The middle stretch of a powered digit surrounds its motor and joins the gear housing to the outer joint. Datum: the knuckle's axis; x to the fingertip, z to the palm, y across.

- It fills x = 15.4 to 40.4, flush with its neighbours: 15 mm wide, z = -12.6 to 5.4, corners R 6 at the back and R 2.5 at the palm.
- A motor 10 mm in diameter runs right through at z = -6.5.
- A 1 mm cord enters from the housing at y = 5.65, z = -3.5 and slants to y = 4.5, z = -2.3 at the outer end. A 1.3 mm lead enters at y = -5.65, z = -2 and runs on beside the motor.
- At the housing's end a block 8.6 mm wide, z = -11.5 to 4.35, stands 2 mm into it and centres it.
- At both ends, two M1.6 screws at y = ±5.8, z = 3.1 reach up to 3.8 mm in.
- One tube in four is the thumb's. It has no cord; the thumb tip's tenon reaches 18 mm into the hollow from the outer end, astride the motor, and bears there with 0.15 mm of play a side.
- Load: 49 N toward the back, 50 mm from the knuckle.
- Keep it light. 600 a year.

This is a beam with a motor in it, so the strength goes into the skin and everything that isn't needed comes out. The motor's 10.2 mm bore leaves a 1 mm wall at the back. Beside it the hollow widens to 13 mm, which makes the ways for cord and lead and leaves 1 mm side walls. On the palm side it narrows to 8 mm, and the metal left in the two corners takes the screws.

At the housing's joint the load makes 49 x 34.6 mm = 1.7 N m. It pries about the back edge, 15.7 mm from the screws, so each screw sees about 54 N. The threads are 4.8 mm deep.

I mill it from 6061-T6 bar. The hollow runs straight through, and its inside corners are R 1.6, so a 3 mm cutter clears them. A pocket 2.05 mm deep at one end takes the centring block with 0.05 mm of play a side.

The part in build123d (millimetres):

```python
"""Motor tube."""

from build123d import *

X = Vector(1, 0, 0)
CUT = Mode.SUBTRACT
DIGIT_W = 15
PALM_Z, BACK_Z = 5.4, -12.6
PALM_R, BACK_R = 2.5, 6
PLAY = 0.05
WORM_LENGTH = 5
BEVEL_APEX = 4
MOTOR_Z = -WORM_LENGTH / 2 - BEVEL_APEX
MOTOR_D = 10
NOSE_LENGTH = 2
SUPPORT_W, SUPPORT_TOP, SUPPORT_BOTTOM, SUPPORT_R = 8.6, 4.35, -11.5, (2.5, 1.7)
SEAM_X = 15.4
TIE_Y = 5.8
TIE_Z = 3.1
TIE_D = 1.6
TIE_THREAD = 4.8
TUBE_LONG = 25
HOLLOW = [(-4, 3.6), (4, 3.6), (4, 1.3), (6.5, 1.3), (6.5, -7), (-6.5, -7), (-6.5, 1.3), (-4, 1.3)]


def rod(start, way, d, length, mode=Mode.ADD):
    add(Solid.make_cylinder(d / 2, length, Plane(start, z_dir=way)), mode=mode)


def bore(start, way, d, length):
    rod(start, way, d, length, CUT)


def across(x):
    return Plane.YZ.offset(x)


def outline(corners):
    """A face from corners (u, v) or (u, v, radius)."""
    face = Face(Wire.make_polygon([c[:2] for c in corners]))
    for u, v, radius in (c for c in corners if len(c) > 2):
        face = face.fillet_2d(radius, [face.vertices().sort_by_distance((u, v, 0))[0]])
    return face if face.normal_at().Z > 0 else -face


def digit_section(more=0, step=0):
    half, top, bottom = DIGIT_W / 2 + more, PALM_Z + more, BACK_Z + step - more
    return outline([(-half, bottom, BACK_R + more), (half, bottom, BACK_R + more), (half, top, PALM_R + more), (-half, top, PALM_R + more)])


def support_section(more=0):
    half, (back, palm) = SUPPORT_W / 2 + more, (r + more for r in SUPPORT_R)
    return outline([(-half, SUPPORT_BOTTOM - more, back), (half, SUPPORT_BOTTOM - more, back), (half, SUPPORT_TOP + more, palm), (-half, SUPPORT_TOP + more, palm)])


def tube_hollow():
    return outline([(y, z) if (abs(y), z) == HOLLOW[2] else (y, z, 1.6) for y, z in HOLLOW])


length = TUBE_LONG

with BuildPart() as part:
    with BuildSketch(across(SEAM_X)):
        add(digit_section())
        add(tube_hollow(), mode=CUT)
        with Locations((0, MOTOR_Z)):
            Circle(MOTOR_D / 2 + 0.1, mode=CUT)
    extrude(amount=length)
    extrude(across(SEAM_X) * support_section(PLAY), NOSE_LENGTH + PLAY, mode=CUT)
    for y in (TIE_Y, -TIE_Y):
        bore((SEAM_X, y, TIE_Z), X, TIE_D, TIE_THREAD)
        bore((SEAM_X + length, y, TIE_Z), -X, TIE_D, TIE_THREAD)

result = part.part
```
